All positions run down the tube from its top end.

- Main post of an exercise cycle's frame; it holds the sliding saddle post.
- Two floor rails, 25.4 mm deep and 32 mm apart face to face, are welded to its sides. Their axes cross it at 473 mm, 4.5 degrees off square.
- A closed 32 mm square arm, carrying the crank, is welded to the front at 307 mm.
- The saddle post is 25.4 mm square and runs in plastic guides that need 1.5 to 2 mm a side. Pinned at its lowest, its lower end is at 448 mm; with the pin out it can drop to 500 mm, through the tube's open foot.
- An 8 mm pin locks the post from side to side at 41 mm.
- The upper guide snaps in by a 7.6 mm stud at the front, at 19 mm.
- Load: 1,000 N downward, up to 140 mm behind the top. The tube leans back 14 degrees.
- 20,000 a year.

The gap between the rails fixes the outside at 32 mm square. A 1.5 mm wall leaves a 29 mm bore, so the post has 1.8 mm a side for its guides.

The load's lever grows down the leaning tube to about 250 mm at the rails. There 250 N m / 1,710 mm³, the rounded corners allowed for, gives about 146 MPa, so I choose S355, sawn from stock and powder-coated. The tube is 482 mm long and ends 9 mm below the rails' axes, still within their depth for welding.

Holes are few and small:
- 8.2 mm through both sides for the pin. Its bearing pressure is 1,000 / (2 x 1.5 x 8) = 42 MPa.
- 8 mm in the front wall only, for the guide's stud.
- 3 mm in the front wall at 307 mm, behind the crank arm. Without it, the arm would be sealed during welding and its hot air could blow through the weld.

CAD program (FreeCAD, mm):

```python
"""Seat tube."""

import FreeCAD as App
import Part
from FreeCAD import Vector

TUBE_R = 2.5
SEAT_TUBE = (32, 1.5)
SEAT_LENGTH = 482
CRANK_BELOW = 307
VENT_D = 3
PIN_AT = -41
POST_HOLE = 8.2
BARB_HOLE, GUIDE_BARB = 8, -19  # the sleeve snaps into a hole of the seat tube's front wall


def square_bar(size, radius, start, end):
    bar = Part.makeBox(size, size, end - start, Vector(-size / 2, -size / 2, start))
    upright = [e for e in bar.Edges if abs(e.tangentAt(e.FirstParameter).z) > 0.9]
    return bar.makeFillet(radius, upright)


def square_tube(stock, start, end):
    size, wall = stock
    bore = square_bar(size - 2 * wall, TUBE_R - wall, start, end)
    return square_bar(size, TUBE_R, start, end).cut(bore)


result = square_tube(SEAT_TUBE, -SEAT_LENGTH, 0)

pin_hole = Part.makeCylinder(
    POST_HOLE / 2, 2 * SEAT_TUBE[0], Vector(0, -SEAT_TUBE[0], PIN_AT), Vector(0, 1, 0)
)
result = result.cut(pin_hole)

for height, d in (GUIDE_BARB, BARB_HOLE), (-CRANK_BELOW, VENT_D):
    front_hole = Part.makeCylinder(d / 2, SEAT_TUBE[0], Vector(0, 0, height), Vector(1, 0, 0))
    result = result.cut(front_hole)

Part.show(result)
```
